Background: a toothed belt in a pool cleaner runs over two idlers. Each turns on a sleeve, and setting the two sleeves must tighten or slacken the belt.

Datum: axis of the fixed post, at its shoulder; heights in mm.

- Post: Ø10 at the shoulder, narrowing outward by 0.5° a side, 17.5 high, 2.7 mm pilot in its top for a 3.5 mm screw, head 2.9 high.
- Shoulder: 24 radial V-ribs, 0.65 high, to hold the setting.
- Idler: bore 21.3 at its foot, widening outward by 0.5° a side, from 0.2 to 16. It must stay on and turn freely.
- Range: about 5 mm of belt path either way by both together. Moving one idler by 1 mm changes the path by 1.4 mm.
- Load: 300 N sideways from the belt.
- A cover lies 24.5 above the shoulder.
- Wet, with no grease. Set with a common spanner. 80,000 a year.

Each idler owes 2.5 mm of path, and 2.5 / 1.4 = 1.8 mm, so I set the journal 2 mm off the post's axis. Turning the sleeve then does the adjusting, with no sliding parts.

The belt tries to turn it back with up to 300 × 2 = 600 N mm. Grooves underneath drop over the shoulder's 24 ribs, in steps of 15°. The bore ends 0.5 mm above the post, so the screw clamps the sleeve's foot on the shoulder. The grooves have 0.05 mm of play a side over the ribs, so the sleeve can turn by 0.4° at most before the ribs stop it.

Glass-filled PBT keeps its size in water and is stiff enough for the grooves. The journal starts at 21 mm and widens with the idler's bore, for an even 0.3 mm of play. A 25.6 mm flange keeps the idler on, and a 12 mm hexagon takes the spanner.

On its thick side the wall would be 7.5 mm, so a crescent is cored out there.

CAD program (CadQuery, mm):

```python
"""Eccentric. Z runs outward along the post's axis, and the post's shoulder lies at z = 171."""

import math
import cadquery as cq

WALL = 2.5
LEAST = 0.5  # draft of bores and journals
CLEAR_D = 3.9
PULLEY_Y = 171
IDLER_POST_D = 10
ECCENTRIC_D, THROW, ECCENTRIC_Y = 21, 2, 187.2  # turning both gives the belt 5 mm of slack or of take-up
ECCENTRIC_HEX = 12
ECCENTRIC_TOP = 191.5
SERRATIONS = 24  # under the eccentric, which its screw draws into them


def level(z, x=0):
    """A workplane at height z that looks up."""
    return cq.Workplane("XY", origin=(x, 0, z))


def serrations(grow=0.0):
    """A ring of V-ribs round an idler's post, and the grooves for them in the eccentric."""
    r, half = IDLER_POST_D / 2 + 0.7 - 2 * grow, 0.65 + grow
    rib = cq.Workplane("YZ").polyline([(-half, 0), (half, 0), (0, half)]).close().extrude(2 + 4 * grow).val()
    return level(PULLEY_Y).polarArray(r, 0, 360, SERRATIONS).eachpoint(lambda loc: rib.moved(loc), True)


flange = ECCENTRIC_Y + 1.8

# journal for the idler
sleeve = (
    level(PULLEY_Y, THROW)
    .circle(ECCENTRIC_D / 2)
    .extrude(ECCENTRIC_Y - PULLEY_Y, taper=-LEAST)
    .edges("<Z")
    .chamfer(0.4)
)

# flange
sleeve = sleeve.union(level(ECCENTRIC_Y, THROW).circle(ECCENTRIC_D / 2 + 2.3).extrude(flange - ECCENTRIC_Y))

# head
head = (
    level(flange)
    .polygon(6, ECCENTRIC_HEX / math.cos(math.radians(30)))
    .extrude(ECCENTRIC_TOP - flange)
    .rotate((0, 0, 0), (0, 0, 1), 30)
)
sleeve = sleeve.union(head)

depth = flange - PULLEY_Y - WALL  # the thick side is cored
down = cq.Plane(origin=(0, 0, flange), xDir=(1, 0, 0), normal=(0, 0, -1))
crescent = (
    cq.Workplane(down)
    .moveTo(THROW, 0)
    .circle((ECCENTRIC_D - 3.4) / 2)
    .extrude(depth, taper=LEAST)
    .cut(cq.Workplane(down).circle((IDLER_POST_D + 3.8) / 2).extrude(depth, taper=-LEAST))
    .intersect(cq.Workplane(down).moveTo(11, 0).rect(20, 20).extrude(depth, taper=LEAST))
)
sleeve = sleeve.cut(crescent)

bore = level(PULLEY_Y).circle((IDLER_POST_D + 0.15) / 2).extrude(flange - PULLEY_Y, taper=LEAST)
screw_hole = level(flange).circle(CLEAR_D / 2).extrude(3)
sleeve = sleeve.cut(bore).cut(screw_hole).cut(serrations(0.05))

result = sleeve
```
